- Fixed plate of a servo pan and tilt camera mount: it carries the turning head above and the pan servo below. 1,000 a year, indoors.
- Datum: the pan axis, x along the plate.
- Below: a flat panel with holes for No. 4 screws at x = -41.5, -10.5 and 20.5, y = ±15.75. The posts and the servo, 54.5 x 19.8 mm over all, hang through an opening of 57 x 22 mm in it, centred at x = -10.5. Land for the plate: 85 x 50 mm, centred at x = -10.5.
- On the axis: a flanged ball bearing, 6.35 x 12.7 x 4.76, flange 13.9 x 1.14. The head presses it down.
- Under the plate: four 6.35 mm posts, tapped 4-40, at x = 13.5 and -34.5, y = ±5.
- Above: a hub with its screw sweeps a circle of 18 mm radius, 1.1 mm over the plate.
- Loads: 1.19 N m about the axis; 6.2 N m of tipping when someone shoves the head.

The plate has to hold a bearing, a servo and six panel screws in true relation, with almost no room above it. I rout it from 6.35 mm ABS, so the seat and all holes come from one clamping.

The seat is 12.64 mm, 0.06 under the bearing, for a press fit. The flange lies on the top face, so the head's weight pushes the bearing home.

The post screws near the axis lie under the hub, so all four get 6 mm countersinks and their heads sit below the surface. The middle panel holes are 18.9 mm from the axis. A screw head there would reach into the hub's circle, so these two are tapped 4-40 for screws from below. The four corner holes are plain, 3 mm.

The outline, 73.5 x 42 mm with R5 corners, leaves at least 5.2 mm from the panel holes' centres to the edge.

The part in OpenSCAD (millimetres):

```openscad
// Base plate.

$fn = 96;

PLATE = 6.35;
LEAD_IN = 0.3;  // chamfer on the bearing seat and the plate's upper edge
NO4 = 2.845;
NO4_CLEAR = 3.0;
FLAT_HEAD_ANGLE = 82;
BASE_SINK_D = 6;
SERVO_MID = -10.5;  // x of the pan servo's centre, and of the plate's
LUG_PITCH = [48, 10];
SEAT_D = 12.64;  // 0.06 under the bearing's outer ring; the flange and the hub shut the bearing in
BASE_L = 73.5;
BASE_W = 42;
BASE_R = 5;
MOUNT_PITCH = [31, 31.5];  // the four corner holes pass No. 4 screws
MOUNT_D = 3;
eps = 0.01;

function mirrored(x, y) = [for (i = [-1, 1], j = [-1, 1]) [i * x, j * y]];

LUG_HOLES = [for (p = mirrored(LUG_PITCH[0] / 2, LUG_PITCH[1] / 2)) [SERVO_MID + p[0], p[1]]];
MOUNT_HOLES = [for (p = mirrored(MOUNT_PITCH[0], MOUNT_PITCH[1] / 2)) [SERVO_MID + p[0], p[1]]];
MOUNT_THREADS = [for (j = [-1, 1]) [SERVO_MID, j * MOUNT_PITCH[1] / 2]];

// Through holes from the plate's top face, with or without a countersink.
module holes(points, d, sink = 0, angle = FLAT_HEAD_ANGLE) {
    slope = tan(angle / 2);
    depth = (sink - d) / 2 / slope;
    for (p = points)
        translate([p[0], p[1], 0]) {
            translate([0, 0, -eps])
                cylinder(h = PLATE + 2 * eps, d = d);
            if (sink > 0)
                translate([0, 0, PLATE - depth])
                    cylinder(h = depth + eps, r1 = d / 2, r2 = sink / 2 + eps * slope);
        }
}

// A bore on the plate's axis, with a lead-in.
module seat(d) {
    holes([[0, 0]], d, d + 2 * LEAD_IN, 90);
}

module base_outline(inset = 0) {
    translate([SERVO_MID, 0])
        offset(r = BASE_R - inset)
            square([BASE_L - 2 * BASE_R, BASE_W - 2 * BASE_R], center = true);
}

difference() {
    hull() {
        linear_extrude(PLATE - LEAD_IN) base_outline();
        linear_extrude(PLATE) base_outline(LEAD_IN);
    }
    seat(SEAT_D);
    holes(LUG_HOLES, NO4_CLEAR, BASE_SINK_D);
    holes(MOUNT_HOLES, MOUNT_D);
    holes(MOUNT_THREADS, NO4);
}
```
